The operator lifts a full sample rack, 8.5 kg, off its drive by one central handle, and the same part must lock the rack down. Heights count from the rack's bottom plate, on which the handle stands; it may be screwed from below. The drive's spindle, 20 across, comes up through that plate to a height of 22 and has an M8 thread in its end. The lock is a bought thumb screw: head 30 across, 54 long under the head, M8 over the last 12 and waisted to 6.2 above that. It must not fall out when the rack is off. The hand comes from above through an opening 128 across, whose upper edge lies at 153. The rack is handled with wet gloves, and solvent and alkali drip on it. One a rack, 50 a year.

It is a round part with a hole down its middle, so it is turned from acetal rod, which stands the liquids and needs no paint.

The knob is 48 across over a waist of 34, so fingers hook 7 under it even with wet gloves. In the 128 opening they have 40 all round. The foot is 68 across and takes three M4 screws from below at radius 26. A full rack puts about 28 N on each.

The handle is 64 high, so the thumb screw ends at 10 and grips the spindle over 12. The top has an M8 thread, 20 long. The screw is wound through it once; then its thin shank turns freely, and its thread can't slip back out. Below that, a bore of 20.4 is 44 deep. It clears the spindle and leaves 22 above it, where the loosened thread can retreat.

The model, in build123d:

```python
"""Rack handle. Screwed to the lower plate, it carries the rack. The clamp screw is wound through its thread once, and is then captive."""

import math
from build123d import *

PITCH = {3: 0.5, 4: 0.7, 5: 0.8, 6: 1, 8: 1.25, 10: 1.5, 12: 1.75}
LEAD_IN = 0.4
SPINDLE_D = 20
HANDLE_FOOT, HANDLE_WAIST, HANDLE_KNOB, HANDLE_H = (68, 10), 34, (48, 20), 64
HANDLE_BORE = (SPINDLE_D + 0.4, 44)
HANDLE_SCREW_R = 26


def polar(r, angle, centre=(0, 0)):
    return centre[0] + r * math.cos(math.radians(angle)), centre[1] + r * math.sin(math.radians(angle))


def circle_of(r, count, start=0):
    return [polar(r, start + 360 * k / count) for k in range(count)]


HANDLE_SCREWS = circle_of(HANDLE_SCREW_R, 3, 90)
HIGH = (Align.CENTER, Align.CENTER, Align.MAX)
FACING = {"+z": Rot(0, 0, 0), "-z": Rot(180, 0, 0), "+x": Rot(0, 90, 0), "-x": Rot(0, -90, 0), "+y": Rot(-90, 0, 0), "-y": Rot(90, 0, 0)}


def on(face, level, points):
    """Places on a face that looks toward `face`; the points give the two other coordinates, in the order x, y, z."""
    k = "xyz".index(face[1])
    return [Pos(*p[:k], level, *p[k:]) * FACING[face] for p in map(tuple, points)]


def hole(places, d, depth, lead_in=0):
    with Locations(*places):
        Cylinder(d / 2, depth, align=HIGH, mode=Mode.SUBTRACT)
        if lead_in:
            Cone(d / 2, d / 2 + lead_in, lead_in, align=HIGH, mode=Mode.SUBTRACT)


def tapped(places, d, depth, blind=True):
    hole(places, d, depth)
    if blind:
        hole(places, d - PITCH[d], depth + 3 * PITCH[d])


def section(points, broken=0):
    """Half section of a round piece from (radius, z) points, anticlockwise; square outer corners are chamfered by `broken`."""
    corners = []
    for a, b, c in zip(points[-1:] + points, points, points[1:] + points[:1]):
        u, v = Vector(*b) - Vector(*a), Vector(*c) - Vector(*b)
        size = min(broken, 0.4 * u.length, 0.4 * v.length) if len(b) == 2 and b[0] and u.cross(v).Z > 0 and abs(u.dot(v)) < 1e-6 else 0
        size = math.floor(size * 10 + 1e-6) / 10
        corners += [Vector(*b) - u.normalized() * size, Vector(*b) + v.normalized() * size] if size else [Vector(*b[:2])]
    with BuildSketch(Plane.XZ, mode=Mode.PRIVATE) as half:
        Polygon(*[(p.X, p.Y) for p in corners], align=None)
    return half.sketch


def steps(start, *lengths):
    """Outline of a stepped round from z = start: (diameter, z where it ends) for each step."""
    ends = [start, *(z for _, z in lengths)]
    return [p for (d, z), before in zip(lengths, ends) for p in ((d / 2, before), (d / 2, z))]


def solid(outline):
    return [(0, outline[0][1]), *outline, (0, outline[-1][1])]


with BuildPart() as handle:
    revolve(section(solid(steps(0, HANDLE_FOOT, (HANDLE_WAIST, HANDLE_H - HANDLE_KNOB[1]), (HANDLE_KNOB[0], HANDLE_H))), 2))
    hole(on("-z", 0, [(0, 0)]), *HANDLE_BORE, LEAD_IN)
    tapped(on("+z", HANDLE_H, [(0, 0)]), 8, HANDLE_H - HANDLE_BORE[1], False)
    tapped(on("-z", 0, HANDLE_SCREWS), 4, HANDLE_FOOT[1], False)

result = handle.part
```
